High on a truck's mast, a 1.2 kg laser scanner looks down at a slant. Between it and its support we need a mounting piece, 150 a year.

Datum: the scanner's flat back, its centre line, and the edge where its window ends and its case begins. The case is 102 mm wide and extends 94 mm from that edge. It has four M6 threads, 12 mm deep, at 36 mm to each side of the centre line and at 20 and 74 mm from the edge. Nothing may stand beside the window, which sees through 270°.

The support is a pair of steel legs, 4 mm thick and 167 mm over their outsides, which lie 83 and 84 mm from the centre line. Their edges are already cut to the scanner's slant, and run past the case at both ends. The aim must not shift when the truck crosses floor joints; count on 60 N.

The legs already give the slant, so a flat plate across their edges does the job. It is laser-cut from 4 mm S235, which welds well to the legs and leaves 8 mm of an M6 x 12 screw in the scanner's threads.

The plate is 175 mm wide. It stands about 4 mm past each leg, and that ledge takes the fillet weld. It is 82 mm high and starts 6 mm on the case's side of the window's edge, so the view stays free. At the other end it stops 6 mm short of the case's end.

Four 6.6 mm holes match the scanner, with their centres 14 mm from the plate's long edges. The 60 N shock is small for a plate held along both ends, so the weld line, and not the plate's strength, keeps the aim. Corners are rounded to 4 mm. The plate is powder-coated together with the legs after welding.

The part in build123d (millimetres):

```python
"""Curtain plate. The scanner's back is y = 0 and its centre line x = 0; z counts from the window's far end, so the edge between window and case is z = 58."""

import math
from build123d import *

SCANNER_H = 152
SCANNER_WINDOW = 58
SCANNER_HOLES = [(x, z) for x in (-36, 36) for z in (78, 132)]
YOKE_X = (-262, -95)
RIGHT = (1, 0, 0)
AFT = (0, 1, 0)
CUT = Mode.SUBTRACT


def oblong(us, vs, r=0):
    return [(us[0], vs[0], r), (us[1], vs[0], r), (us[1], vs[1], r), (us[0], vs[1], r)]


def span(size, mid=0):
    return mid - size / 2, mid + size / 2


def outline(corners):
    """A face through corners (u, v) or (u, v, fillet radius)."""
    points = [Vector(c[0], c[1]) for c in corners]
    edges, ends = [], []
    for k, (p, corner) in enumerate(zip(points, corners)):
        r = corner[2] if len(corner) > 2 else 0
        a, b = (points[k - 1] - p).normalized(), (points[(k + 1) % len(points)] - p).normalized()
        half = math.acos(max(-1, min(1, a.dot(b)))) / 2
        ends.append((p + a * (r / math.tan(half)), p + b * (r / math.tan(half))))
        if r:
            edges.append(Edge.make_three_point_arc(ends[k][0], p + (a + b).normalized() * (r / math.sin(half) - r), ends[k][1]))
    edges += [Edge.make_line(ends[k - 1][1], ends[k][0]) for k in range(len(points)) if (ends[k - 1][1] - ends[k][0]).length > 1e-6]
    face = Face(Wire.combine(edges)[0])
    return face if face.normal_at().Z > 0 else -face


def front(y, corners):
    """A sketch in x and z; it extrudes toward -y."""
    return Plane.XZ.offset(-y) * outline(corners)


def on_front(y, spots):
    return [(x, y, z) for x, z in spots]


def facing(at, way):
    """The place at a point whose z axis points along way."""
    return Plane(at, x_dir=AFT if abs(Vector(way).X) > 0.9 else RIGHT, z_dir=way).location


def bosses(d, spots, way, length, mode=Mode.ADD):
    with Locations(*[facing(p, way) for p in spots]):
        Cylinder(d / 2, length, align=(Align.CENTER, Align.CENTER, Align.MIN), mode=mode)


def holes(d, spots, way, depth, countersink=0):
    bosses(d, spots, way, depth, CUT)
    if countersink:
        with Locations(*[facing(p, way) for p in spots]):
            Cone(countersink / 2, d / 2, (countersink - d) / 2, align=(Align.CENTER, Align.CENTER, Align.MIN), mode=CUT)


with BuildPart() as plate:
    extrude(front(4, oblong(span(YOKE_X[1] - YOKE_X[0] + 8), (SCANNER_WINDOW + 6, SCANNER_H - 6), 4)), 4)
    holes(6.6, on_front(0, SCANNER_HOLES), AFT, 4)

result = plate.part
```
